Upper half of the bevel gearbox on a radio-controlled buggy. The same part serves both axles: 60,000 a year.

Datum: differential centre; u toward the nearer bumper, y sideways, z up.

- Lower half meets it at z 0, with screw holes at u -20 and 15, y ±15.6.
- Crown gear and case sweep radius 19.3, y ±9.6.
- Output bearings, 15 across and 4 wide, start at y ±10.
- Input shaft runs toward -u: bearings 10 across, 4 wide, start at 21.5 and 27. Its pinion, 14.7 across, lies between 14.6 and 19.7.
- Deck or cover rests at z 11, screwed at u -28, y ±8.5.
- Front shock tower, on a spacer, seats at u -17; clearance holes at y ±7.5, z 25.
- Rear tower seats at u 0, tapped M3 at y ±16.5, z 18.5.
- Loads: 100 N from a shock, 73 N at the bevel teeth.
- Grit outside, grease inside.

Parting the box at shaft level leaves every bearing seat as an open half-round, so the part draws straight from its mould. It is injection moulded in PA6-GF30. The shell has a 20 mm inner radius, 0.7 mm clear of the crown gear, and a 2 mm wall.

Every copy carries the seats for both towers, so one mould serves both axles. The front tower bears on an upright plate 23 mm wide and about 4.5 mm thick. Behind it, a column at each screw takes a 2.3 mm hole for a tapping screw. The columns are cored from below, to avoid thick lumps. The rear tower is itself tapped, so its two ears have plain 3.2 mm holes. A slide in the mould forms these cross holes.

Four ears, 4 mm high, take the screws into the lower half. Two 6 mm bosses rise to z 11 for the deck, with holes 9 mm deep.

CAD program (CadQuery, mm):

```python
"""Gearbox top."""

import cadquery as cq

DRAFT = 1  # degrees, on mouldings
PILOT = 2.3
CLEAR = 3.2
BOSS = 6.4
PLAY = 0.1  # the least clearance of a moulded or sintered face
AXLE_X = 137.5
CLEARANCE = 26
FLOOR_T = 3
FLOOR = CLEARANCE + FLOOR_T
DECK_Z = 62
DRIVE_Z = 51  # centre shaft and differentials
SIDES = (1, -1)
BOX_R, BOX_HALF, BOX_NOSE = DRIVE_Z - FLOOR, 12.5, 31
BOX_SCREW_U, BOX_SCREW_Y, BOX_EAR_H = (-20, 15), 15.6, 4
DECK_SCREW_U, DECK_SCREW_Y = -28, 8.5
SMALL_BEARING, LARGE_BEARING = (5, 10, 4), (10, 15, 4)  # bore, outside, width
INPUT_BEARINGS = (21.5, 27)
DIFF_BEARING = 10
TOWER_X = {1: 123, -1: -AXLE_X - 3}
TOWER_SCREWS = {1: (7.5, 76), -1: (16.5, 69.5)}  # (y, z)
FRONT_MOUNT_T = 2.5


def pad(x0, x1, y0, y1, r, height, taper=DRAFT):
    """A block with rounded corners that has its full size at z = 0 and narrows upward."""
    outline = cq.Sketch().rect(abs(x1 - x0), abs(y1 - y0)).vertices().fillet(r)
    return (
        cq.Workplane("XY", origin=((x0 + x1) / 2, (y0 + y1) / 2, 0))
        .placeSketch(outline)
        .extrude(height, taper=taper)
    )


def vault(r, half):
    """Half a cylinder that lies along y on z = 0, with drafted ends."""
    ends = cq.Workplane("XY").rect(2 * (r + 1), 2 * half).extrude(r + 1, taper=DRAFT)
    return cq.Workplane("XZ").circle(r).extrude(half + 1, both=True).intersect(ends)


def gearbox_outside():
    return (
        vault(BOX_R, BOX_HALF)
        .union(vault(9.5, 20))
        .union(vault(10.3, 6).rotate((0, 0, 0), (0, 0, 1), 90).translate((-17, 0, 0)))
        .union(vault(7.3, 6).rotate((0, 0, 0), (0, 0, 1), 90).translate((6 - BOX_NOSE, 0, 0)))
    )


def gearbox_room():
    reach = DIFF_BEARING + LARGE_BEARING[2] + PLAY
    (near, far), seat = INPUT_BEARINGS, SMALL_BEARING[1] / 2
    input_bore = (
        cq.Workplane("XZ")
        .polyline([
            (-10, 0),
            (-10, -8.3),
            (0.9 - near, -8.3),
            (0.8 - near, -seat),
            (-near - 4, -seat),
            (-near - 4, -4.2),
            (-far, -4.2),
            (-far, -seat),
            (-BOX_NOSE - 1, -seat),
            (-BOX_NOSE - 1, 0),
        ])
        .close()
        .revolve(360, (0, 0, 0), (1, 0, 0))
    )
    return (
        vault(BOX_R - 2, BOX_HALF - 2)
        .union(cq.Workplane("XZ").circle(LARGE_BEARING[1] / 2).extrude(reach, both=True))
        .union(cq.Workplane("XZ").circle(13 / 2).extrude(21, both=True))
        .union(input_bore)
    )


FRONT_LUG = TOWER_X[1] - FRONT_MOUNT_T - AXLE_X
TOWER_LUGS = [(1, FRONT_LUG + 1, PILOT), (-1, 1, CLEAR)]  # which tower, where its holes begin, and their size

lug = FRONT_LUG
top = gearbox_outside()
top = top.union(pad(lug - 4.3, lug + 0.17, -11.5, 11.5, 1, 29, taper=0.5))  # carries the front tower
for s in SIDES:
    y, z = TOWER_SCREWS[1]
    top = top.union(pad(lug - 6.8, lug - 2, s * (y - 3.2), s * (y + 3.2), 1, 28.5, taper=0.5))  # a column for its screw, cored from inside
    top = top.cut(pad(lug - 4.7, lug - 1.8, s * (y - 1.4), s * (y + 1.4), 0.6, z - DRIVE_Z - 3.2, taper=0.5))
    top = top.union(pad(-4.3, 0.1, s * 11, s * 20, 1, 22, taper=0.5))  # carries the rear tower
    for e, u, d in TOWER_LUGS:
        y, z = TOWER_SCREWS[e]
        top = top.cut(cq.Workplane("YZ", origin=(u, s * y, z - DRIVE_Z)).circle(d / 2).extrude(-8))
    for u in BOX_SCREW_U:
        top = top.union(pad(u - BOSS / 2, u + BOSS / 2, s * 9, s * (BOX_SCREW_Y + BOSS / 2), 1, BOX_EAR_H))
        top = top.cut(cq.Workplane("XY", origin=(u, s * BOX_SCREW_Y, 0)).circle(CLEAR / 2).extrude(BOX_EAR_H))
    foot = (DECK_SCREW_U, s * DECK_SCREW_Y, 0)
    head = (DECK_SCREW_U, s * DECK_SCREW_Y, DECK_Z - DRIVE_Z)
    top = top.union(cq.Workplane("XY", origin=foot).circle(3).extrude(DECK_Z - DRIVE_Z, taper=DRAFT))
    # a cored hole for a tapping screw
    top = top.cut(cq.Workplane("YX", origin=head).circle((PILOT + 0.1) / 2).extrude(DECK_Z - DRIVE_Z - 2, taper=0.6))
top = top.cut(gearbox_room())

result = top
```
